Between the outside handle and the switch shaft of a sealed isolator, this piece carries up to 6 N·m through the lid. Measure from the lid's front face, outward positive. It turns in a 14.2 mm bore, behind which a 17.2 mm seat for a 14 × 2 mm O-ring runs from −3.5 to −0.7 mm. The shaft is an 8 × 5 mm flat with a 3 mm long point, ending at +11.2 mm; a cross pin on it reaches forward to −6 mm. The handle's floor lies at +6.5 mm, with a 21 × 11 mm hub, 9.5 mm high, to house the drive. One 2.2 × 13 mm screw holds the handle from the front, its head seated at +31.5 mm on a 2.4 mm skin. The lid must not go on if handle and shaft are a quarter turn apart. Make 50,000 a year.

The journal must keep its fit in wet and dry weather, so I choose glass-filled PBT, which takes up little water, and mould it. At 14 mm it has 0.1 mm of play all round and squeezes the O-ring from 2 to 1.6 mm, which is 20%.

A 21 mm flange, 2 mm thick, sits behind the bore and stops the handle pulling the coupler out. It clears the cross pin by 0.3 mm.

The shaft's socket is 8.4 × 5.4 mm, so a shaft a quarter turn out cannot enter. It is 17.7 mm deep and leaves 0.8 mm beyond the shaft's end; a 0.8 mm chamfer leads the point in. Outside it, a 12 × 8.5 mm block, 7.5 mm high, drives the handle and leaves at least 1.5 mm of wall. A 5.5 mm stem rises from it to the handle's skin and takes the screw.

The model, in CadQuery:

```python
"""Coupler. Joins handle and shaft through the lid; z = 0 is its flange's face."""

import cadquery as cq

DRAFT = 0.5
PLAY = 0.2
THIN = 2
BASE_H = 45
LID_H = 55
PLATE_H = 6
SKIN = 2.4
HANDLE_GAP = 0.5
SINK_Z = 25
BUSH_D = 21
JOURNAL_D = 14
GLAND_H = 2.8
BUSH_L = 3.5
DRIVE = (12, 8.5)
DRIVE_H = 7.5
STEM_D = 5.5
HANDLE_SCREW = (2.2, 13, 4.2, 1.8)
SHAFT_BAR = (8, 5)
FRONT_Z = BASE_H + LID_H
HANDLE_Z = FRONT_Z + PLATE_H + HANDLE_GAP
COUPLER_Z = FRONT_Z - BUSH_L - PLAY


def level(z):
    return cq.Workplane("XY", origin=(0, 0, z))


drive, mouth = HANDLE_Z - COUPLER_Z, -THIN
top = drive + SINK_Z - SKIN
r, flange = JOURNAL_D / 2, BUSH_D / 2

body = (
    cq.Workplane("XZ")
    .polyline([
        (0, mouth), (flange, mouth), (flange, 0), (r, 0), (r, GLAND_H), (r - 0.1, drive - 1), (r - 0.16, drive),
        (STEM_D / 2 + 0.2, drive), (STEM_D / 2, top), (0, top),
    ])
    .close()
    .revolve(360, (0, 0, 0), (0, 1, 0))
)

drive_outline = cq.Sketch().rect(*DRIVE).vertices().fillet(1.4)
body = body.union(level(drive).placeSketch(drive_outline).extrude(DRIVE_H, taper=DRAFT))

# takes the flat shaft only when handle and switch agree
socket = (
    level(mouth)
    .rect(*(side + 2 * PLAY for side in SHAFT_BAR))
    .extrude(drive + DRIVE_H - THIN - mouth, taper=DRAFT)
)
body = body.cut(socket)
body = body.faces("<Z").edges("%LINE").chamfer(0.8)

screw_hole = level(top).circle(0.4 * HANDLE_SCREW[0]).extrude(1 - HANDLE_SCREW[1], taper=DRAFT)
result = body.cut(screw_hole)
```
